At the rear of a small robot's body, a stand has to carry a belt-driven countershaft and the servo motor that turns it. Measured from the base's rear end (x), middle (y) and underside (z), it stands on the base at z 20 (M6 at x 51/73, y ±35; 6 mm dowels at x 58, y ±18), holds two 28 x 8 bearings on an axis along y at x 71, z 142, with outer faces at y −8 and 28, and takes a motor plate on y 21 (M5 at x/z 112/218, 112/178 and 160/154). A belt at y −24 pulls the shaft forward with up to 950 N, a cable whose sockets need a 25 mm way passes along x at y 0, z 50, the hood screws on at y ±43 (x 41, z 27), and 300 are needed a year for dry halls. The stand also takes three M3 screws for the bearings' retainer (on y 28, on a 37 mm circle round the shaft, one of them straight below it), an M4 jack screw along x at y 24, z 198 that pushes the slotted motor plate forward, and an M4 earth screw on y −43 at x 62, z 27.

The bearing bore and motor face keep the two pulleys square to their belt, so they belong in one piece and one machining set-up. The jack screw sets the centre distance. I choose a sand casting in A356: the shape is open and ribbed, and 300 a year don't justify a metal die.

The parting plane lies at y 16, inside the web, and every pocket opens to one side or the other with 1.5 degrees of draft. Column and motor arm share a web about 10 mm thick, from y 11 to 21, and the column has 7 mm walls at its front and rear edges. The cable way is drilled through those walls. It reaches y 12.5, so it also cuts 1.5 mm into the web and leaves 8.5 mm there.

The barrel has a radius of 22.5 mm at the parting plane, which after draft leaves about 8 mm round the bearings. Its seat is 36 deep, against a 24 mm lip.

The foot is only 48 mm long. The belt's 950 N x 122 mm = 116 N m, taken by the rear screws alone at 31 mm from the front edge, loads each with 1.9 kN. An M6 screw holds that.

The model, in CadQuery:

```python
"""Drive stand."""

import math
import cadquery as cq

PX = (1, 0, 0)
PY = (0, 1, 0)
NY = (0, -1, 0)
PZ = (0, 0, 1)
SIDES = (-1, 1)
LEAD_IN, SLIP = 0.5, 0.02  # chamfer of every seat, and play of a seat that is joined by hand
PITCH = {3: 0.5, 4: 0.7, 5: 0.8, 6: 1, 12: 1, 16: 1.5, 25: 1.5, 32: 1.5}
BASE_T = 20
GLAND_Z = 50
B6001 = (12, 28, 8)
PLATE_T = 6
STOCK = 3
CAST_DRAFT = 1.5
CAST_R = 3
FRAME_HALF = 43
FOOT_TOP = 34
DOWEL_D = 6
SHAFT_X = 71
X_BELT_Z = 142
X_MOTOR_Y = 21
STAND_FOOT, STAND_COLUMN, STAND_NECK, STAND_PARTING, STAND_WALL = (34, 82), (38, 78), 112, 16, 7
STAND_NEAR, STAND_BARREL_END, STAND_WEB, STAND_FACE, STAND_R, STAND_PAD_X = -25, -11, 11, 28, 22.5, 95
STAND_SEAT, STAND_LIP, STAND_CIRCLE, CABLE_WAY = 36, 24, 37, 25
STAND_BOLTS = [(x, s * 35) for x in (51, 73) for s in SIDES]
STAND_PINS = [(58, s * 18) for s in SIDES]
HOOD_TAB_SCREW = (41, 27)
X_PLATE_SLOTS = [(112, 218), (112, 178), (160, 154)]
X_JACK_Z = 198
INNER_EARTH_AT = (62, -FRAME_HALF, 27)


class Holes:
    def __init__(self, at, way, d, depth, kind="drill", blind=False):
        self.at, self.way, self.d, self.depth, self.kind, self.blind = at, way, d, depth, kind, blind


def ring_of(d, count, first=0):
    return [(d / 2 * math.cos(math.radians(first + k * 360 / count)), d / 2 * math.sin(math.radians(first + k * 360 / count))) for k in range(count)]


def drilled(holes):
    """Diameter and full depth of the drill that comes before the tap or reamer."""
    if holes.kind == "tap":
        return holes.d - PITCH[holes.d], holes.depth + 2.5 * PITCH[holes.d] * holes.blind
    if holes.kind == "ream":
        return round(holes.d - 0.2, 1), holes.depth + holes.blind
    return holes.d, holes.depth


def drill(body, *patterns):
    for holes in patterns:
        d, depth = drilled(holes)
        way = cq.Vector(holes.way)
        for point in holes.at:
            start = cq.Vector(point)
            body = body.cut(cq.Solid.makeCylinder(holes.d / 2, holes.depth, start, way))
            if holes.blind:
                body = body.cut(cq.Solid.makeCylinder(d / 2, depth, start, way))
                body = body.cut(cq.Solid.makeCone(d / 2, 0, d / 2 * math.tan(math.radians(20)), start + way * depth, way))
            if holes.kind == "ream":
                body = body.cut(cq.Solid.makeCone(holes.d / 2 + LEAD_IN, holes.d / 2, LEAD_IN, start, way))
    return body


def seat(body, point, way, d, depth):
    """A bored seat with a flat floor and a lead-in."""
    start, way = cq.Vector(point), cq.Vector(way)
    body = body.cut(cq.Solid.makeCylinder(d / 2, depth, start, way))
    return body.cut(cq.Solid.makeCone(d / 2 + LEAD_IN, d / 2, LEAD_IN, start, way))


def slab(x, y, z):
    """A box between the limits given on each axis."""
    return cq.Workplane().box(x[1] - x[0], y[1] - y[0], z[1] - z[0], centered=False).translate((x[0], y[0], z[0]))


def outline(corners):
    """A wire through corners (u, v, radius)."""
    face = cq.Face.makeFromWires(cq.Wire.makePolygon([cq.Vector(u, v, 0) for u, v, _ in corners], close=True))
    for u, v, r in corners:
        corner = min(face.Vertices(), key=lambda vertex: math.dist(vertex.toTuple(), (u, v, 0)))
        face = face.fillet2D(r, [corner])
    return face.outerWire()


def rectangle(u, v, r=0):
    return [(u[0], v[0], r), (u[1], v[0], r), (u[1], v[1], r), (u[0], v[1], r)]


def drafted(corners, mouth, floor):
    """A block with its outline in x and z, narrowing by the draft from y = mouth to y = floor."""
    wide = outline(corners)
    inset = abs(mouth - floor) * math.tan(math.radians(CAST_DRAFT))
    narrow = wide.offset2D(-inset, "intersection")[0].moved(cq.Location((0, 0, mouth - floor)))
    block = cq.Solid.makeLoft([wide, narrow])
    return cq.Workplane(obj=block.moved(cq.Location(cq.Vector(0, mouth, 0), cq.Vector(1, 0, 0), 90)))


def cast_pocket(corners, mouth, floor):
    """The drafted, filleted room that the sand takes from one side of a casting."""
    return drafted(corners, mouth, floor).faces("<Y" if floor < mouth else ">Y").edges().fillet(CAST_R)


STAND_FOOT_TAPS = Holes([(x, y, BASE_T) for x, y in STAND_BOLTS], PZ, 6, FOOT_TOP - BASE_T + 2, "tap")
STAND_FOOT_PINS = Holes([(x, y, BASE_T) for x, y in STAND_PINS], PZ, DOWEL_D + SLIP, 9, "ream", True)
RETAINER_BOLTS = ring_of(STAND_CIRCLE, 3, 90)
STAND_RETAINER_TAPS = Holes([(SHAFT_X + x, STAND_FACE, X_BELT_Z - z) for x, z in RETAINER_BOLTS], NY, 3, 8, "tap", True)
STAND_PAD_TAPS = Holes([(x, X_MOTOR_Y, z) for x, z in X_PLATE_SLOTS], NY, 5, X_MOTOR_Y - STAND_WEB, "tap")
STAND_HOOD_TAPS = [Holes([(HOOD_TAB_SCREW[0], s * FRAME_HALF, HOOD_TAB_SCREW[1])], (0, -s, 0), 4, 10, "tap", True) for s in SIDES]
STAND_EARTH = Holes([INNER_EARTH_AT], PY, 4, 9, "tap", True)
STAND_CABLE_WAY = Holes([(STAND_COLUMN[0], 0, GLAND_Z)], PX, CABLE_WAY, STAND_COLUMN[1] - STAND_COLUMN[0])
STAND_JACK = Holes([(STAND_PAD_X - 11, X_MOTOR_Y + PLATE_T / 2, X_JACK_Z)], PX, 4, 11, "tap")


def stand_casting():
    """The stand as it leaves the sand, parted at y = STAND_PARTING."""
    (heel, toe), (rear, front), bottom, far = STAND_FOOT, STAND_COLUMN, BASE_T - STOCK, 200
    left, right, top, lug = SHAFT_X - STAND_R, SHAFT_X + STAND_R, X_BELT_Z + STAND_R, STAND_PAD_X - 11
    side = [(heel, bottom, 3), (toe, bottom, 3), (toe, FOOT_TOP, 2), (front, FOOT_TOP + 4, 3), (front, STAND_NECK, 8), (110, 144, 10), (172, 144, 8), (172, 164, 8), (126, 164, 4),
            (126, 228, 8), (98, 228, 8), (lug, 210, 8), (lug, top, 5), (left, top, STAND_R - 1), (left, STAND_NECK + 12, 8), (rear, STAND_NECK, 8), (rear, FOOT_TOP + 4, 3), (heel, FOOT_TOP, 2)]
    beyond_barrel = [(front + 1, 100, 5), (far, 100, 5), (far, 240, 5), (60, 240, 5), (60, top + 1, 5), (right, top + 1, STAND_R), (right, X_BELT_Z - 10, STAND_R - 2), (front + 1, STAND_NECK + 3, 5)]
    column = rectangle((rear + STAND_WALL, front - STAND_WALL), (FOOT_TOP + 2, STAND_NECK - 2), 6)
    above = lambda z: rectangle((10, far), (z, 250), 5)
    near, away = -FRAME_HALF - STOCK, FRAME_HALF + STOCK
    casting = drafted(side, STAND_PARTING, near + 1).union(drafted(side, STAND_PARTING, away - 1))
    for room, mouth, floor in [(above(FOOT_TOP - 1), near, STAND_NEAR), (above(STAND_NECK + 3), STAND_NEAR - 1, STAND_BARREL_END), (beyond_barrel, STAND_BARREL_END - 1, STAND_WEB),
                               (column, STAND_NEAR - 1, STAND_WEB), (above(FOOT_TOP - 1), away, STAND_FACE + 2), (column, STAND_FACE + 3, X_MOTOR_Y),
                               (rectangle((STAND_PAD_X + 2, far), (100, 240), 5), STAND_FACE + 3, X_MOTOR_Y + 2)]:
        casting = casting.cut(cast_pocket(room, mouth, floor))
    return casting


stand = (
    stand_casting()
    .intersect(slab((0, 200), (-FRAME_HALF, FRAME_HALF), (BASE_T, 250)))
    .cut(slab((0, 200), (STAND_FACE, 50), (STAND_NECK, 250)))
    .cut(slab((STAND_PAD_X, 200), (X_MOTOR_Y, 50), (STAND_NECK, 250)))
)
stand = seat(stand, (SHAFT_X, STAND_FACE, X_BELT_Z), NY, B6001[1], STAND_SEAT)
stand = drill(stand, Holes([(SHAFT_X, STAND_FACE, X_BELT_Z)], NY, STAND_LIP, STAND_FACE - STAND_BARREL_END))
stand = drill(stand, STAND_FOOT_TAPS, STAND_FOOT_PINS, STAND_RETAINER_TAPS, STAND_PAD_TAPS, *STAND_HOOD_TAPS, STAND_EARTH, STAND_CABLE_WAY, STAND_JACK)

result = stand
```
